Low pipework on a concrete placing machine can catch on reinforcing bars as it drives over them. A guard under the inlet pipe has to press the bars down first.

- The pipe is steel, 114.3 mm across, level, with its axis 312 mm above the ground. Datum: that axis, and the end of the pipe where a welded cone begins.
- Behind this end, at 136 to 186 mm, sits a coupling of 97.5 mm radius. A bend follows. Both must be shielded from bars that come from the inlet side.
- The guard must reach at least 20 mm lower than the coupling and stay at least 140 mm above the ground.
- It may take up the last 200 mm of the pipe.
- Load: 3.6 kN at its lower edge, from any side, since the machine also drives sideways.
- 60 a year.

A single fin under the pipe is enough to press the bars down, because they lie across the way of travel and ride down its sloping front. It is 12 mm S235, laser-cut, with its top edge welded along the last 159 mm of pipe and on under the cone.

Its lower edge is 131 mm below the pipe's axis, 33 mm lower than the coupling, and leaves 181 mm to the ground. The front slopes down from the pipe at about 49°, with a 30 mm radius into the lower edge so that a bar slides on instead of hooking.

Driving sideways is the hard case. Under the pipe, 3.6 kN × 74 mm is 266 N m across the plate. It spreads over about 150 mm of weld, and over 150 × 12² / 6 = 3,600 mm³ it gives 74 MPa, below the 235 MPa yield. Lengthwise the same force gives only 2 MPa.

The fin runs on under the cone to 130 mm behind the pipe's end, to shield the coupling from springy bars. If it ended at the cone, it would leave 136 mm to the coupling, and a bar that springs back more than 33 mm in this gap would catch there. The longer fin leaves 6 mm. Its rear edge is upright, and the 25 mm radius at its foot ends 8 mm lower than the coupling.

The top edge follows the cone, which is 127 mm long, and is welded to it as far as 115 mm behind the pipe's end. From there a notch, 6 mm high, clears the weld at the cone's end and the collar behind it. The fin goes on after pipe, cone and collar are welded together, and the weld between pipe and cone is ground flush under it.

The rear lower corner sets the thickness. A sideways 3.6 kN there, 60 mm below the cone, spreads over only about 45 mm of weld, since the notch takes the last 15 mm. That is 216 N m over 45 × 8² / 6 = 480 mm³, or 450 MPa in 8 mm plate, above the yield. In 12 mm plate it is 216 N m over 1,080 mm³, or 200 MPa.

The front has no step at the pipe, since a bar less than 20 mm thick that slides along the pipe's underside would hook on one of 10 mm. The slope runs right up to the pipe, which it meets 159 mm before the cone.

The fin takes up 159 mm of the 200 mm of pipe that the guard may have, but its 130 mm under the cone go beyond them. This room is asked of the pipework's designer, and must be agreed before the fin is made.

CAD program (CadQuery, mm):

```python
"""Skid. Keeps reinforcement off the bend and its coupling; its top edge lies along the pipe and the cone.
The origin lies on the pipe's underside, 57.15 mm below its axis, where the cone begins; x runs along the pipe toward the cone, and y points up."""

import cadquery as cq

INLET_Z = 312
INLET_D = 114.3
LINE_D, REDUCER_L = 141.3, 127  # the cone's wide end, and its length
SKID_Z = 181
SKID_T = 12

deep = INLET_Z - INLET_D / 2 - SKID_Z
drop = (LINE_D - INLET_D) / 2  # of the cone's underside
weld_end = REDUCER_L - 12  # from here a notch clears the weld at the cone's end, and the collar behind it

# corners (x, y, radius), with radius 0 where they are sharp
corners = [
    (-159, 0, 0),
    (-95, -deep, 30),
    (130, -deep, 25),
    (130, -drop - 6, 0),
    (weld_end, -drop - 6, 4),
    (weld_end, -drop, 0),
    (REDUCER_L - 22, -drop, 60),
    (22, 0, 60),
]

skid = (
    cq.Workplane("XY", origin=(0, 0, -SKID_T / 2))
    .polyline([(x, y) for x, y, radius in corners])
    .close()
    .extrude(SKID_T)
)
for x, y, radius in corners:
    if radius:
        skid = skid.edges(cq.selectors.NearestToPointSelector((x, y, 0))).fillet(radius)

result = skid
```
